Two of these cross beams tie a milling cell's floor frame together and carry the ends of its table deck. Each closes the 970 mm gap between two long floor beams, whose undersides lie 20 mm and tops 160 mm above the floor; the 20 mm deck rests level on top. From the beam's mid-length and centreline, two M20 clamp screws come down through the deck at ±460 mm along and 31 mm across, and their tips stand 15 mm below it. Table and work together weigh about 25 kN; let each beam take half at mid-span. The frame is welded and stands in wood and stone dust. We need 120 a year.

The beam must fill a 140 mm height and keep its top flush for the deck, so I take 140 × 140 × 6 box section in S235 and saw it square to 970 mm. With 12.5 kN at mid-span the moment is 12.5 × 0.97 / 4 = 3.0 kNm. On a section modulus of about 131 cm³ that gives 23 MPa, so the walls can stay at 6 mm.

The screw tips would strike the top wall. Two 25 mm holes let them through, with 2.5 mm to spare all round for what the welding moves. They pierce only the top wall and lie 25 mm from the beam's ends. Should the welds hold those ends rigid, the moment there is 12.5 × 0.97 / 8 = 1.5 kNm, which gives 13 MPa on the 116 cm³ or so that a hole leaves. The lower wall stays whole. Paint goes on after welding, so the joints are bare for the torch.

The model, in OpenSCAD:

```openscad
// Table beam.

$fn = 96;

clearance = 25;  // M24

// Tube
tube_w = 140;
tube_h = 140;
tube_wall = 6;
tube_r = 12;

pedestal_side = 1250;
cross_x = 2766;
table_x = 2250;
table_clamp = [485, 460];

length = pedestal_side - 2 * tube_w;
eps = 0.1;

// A rectangle about the origin, with round corners.
module panel(length, width, r) {
    offset(r = r)
        square([length - 2 * r, width - 2 * r], center = true);
}

module tube_section() {
    difference() {
        panel(tube_w, tube_h, tube_r);
        panel(tube_w - 2 * tube_wall, tube_h - 2 * tube_wall, tube_r - tube_wall);
    }
}

// A length of box section about the x axis.
module sawn(length) {
    rotate([90, 0, 90])
        linear_extrude(height = length, center = true)
            tube_section();
}

difference() {
    sawn(length);

    // the clamp screws reach through the deck
    for (x = [-table_clamp[1], table_clamp[1]])
        translate([x, cross_x - table_x - table_clamp[0], tube_h / 2 - tube_wall - eps])
            cylinder(d = clearance, h = tube_wall + 2 * eps);
}
```
